The screws that hold a robot's arm lie at the bottom of a round well in its shoulder, and the well needs a neat cover that fitters can take off and put back without harm. Measured inward from the seat round the well's mouth, the bore is 41 mm across for 12 mm and then opens into the hollow arm, with more than 50 mm of free depth; outside the seat lies a shallow recess 48.6 mm across, whose wall stands only along the lower quarter, up to 1.7 mm high; elsewhere the arm's skin lies lower than the seat. Nothing loads the cover except hands brushing past, and at one for each shoulder the year's need is 240.

A cover that only hides screws should need none of its own, so it snaps in. PA12 is tough enough for thin spring fingers, and sintering makes them without a tool.

The disc is 48 mm across, which leaves 0.3 mm to the recess's wall. It is 3 mm high at the edge and 4 mm in the middle. Behind it a skirt 40.6 mm across and 1.3 mm thick enters the 41 mm bore. Six slots, each 9 mm wide, divide it into fingers.

Just past the bore's 12 mm each finger has a barb that overlaps the edge by 0.7 mm. A flat finger 12.7 mm long would strain 1.5 x 1.3 x 0.7 / 12.7² = 0.8 %; these are curved, which about doubles it, and nylon still stands that repeatedly. The barb's holding face slopes at 45 degrees, so a firm pull releases it. Two notches under the rim, opposite each other and each 8 mm wide and 1.2 mm high, take a screwdriver blade. A single one would fail at the bottom: there the recess's wall, 1.7 mm high, hides it behind a gap of 0.3 mm. The wall stands along only a quarter of the rim, so one of the two is always open, whichever way up the cap is pressed in.

The model, in FreeCAD:

```python
"""Shoulder cap."""

import math

import FreeCAD as App
import Part
from FreeCAD import Vector

CAP_R = 24
CAP_BORE = 41
CAP_SEAT = 12

skirt = CAP_BORE / 2 - 0.2

# the rim's top corner is rounded by 2, tangent to the sloping top
slope = math.atan2(1, CAP_R)
centre = Vector(CAP_R - 2, 0, 4 - (CAP_R - 2) / CAP_R - 2 / math.cos(slope))
top, middle, low = [centre + Vector(2 * math.cos(a), 0, 2 * math.sin(a))
                    for a in (math.pi / 2 - slope, math.pi / 4, 0)]

side = Part.makePolygon([
    low,
    Vector(CAP_R, 0, 0),
    Vector(skirt, 0, 0),
    Vector(skirt, 0, 0.2 - CAP_SEAT),
    Vector(skirt + 0.9, 0, -CAP_SEAT - 0.7),
    Vector(skirt - 0.3, 0, -CAP_SEAT - 3.5),
    Vector(skirt - 1.3, 0, -CAP_SEAT - 3.5),
    Vector(skirt - 1.3, 0, 1),
    Vector(0, 0, 1),
    Vector(0, 0, 4),
    top,
])  # a barb of 0.7 that lets go at 45 degrees
rim = Part.Arc(top, middle, low).toShape()
profile = Part.Face(Part.Wire(side.Edges + [rim]))
cap = profile.revolve(Vector(0, 0, 0), Vector(0, 0, 1), 360)

slot = Part.makeBox(8, 9, CAP_SEAT + 4, Vector(skirt - 4, -4.5, -CAP_SEAT - 4))
for i in range(6):
    cap = cap.cut(slot.rotated(Vector(0, 0, 0), Vector(0, 0, 1), i * 60))

for y in (-CAP_R, CAP_R):
    # for a blade that lifts the cap; the recess's wall can hide only one
    cap = cap.cut(Part.makeBox(8, 5, 2.4, Vector(-4, y - 2.5, -1.2)))

result = cap.removeSplitter()
Part.show(result)
```
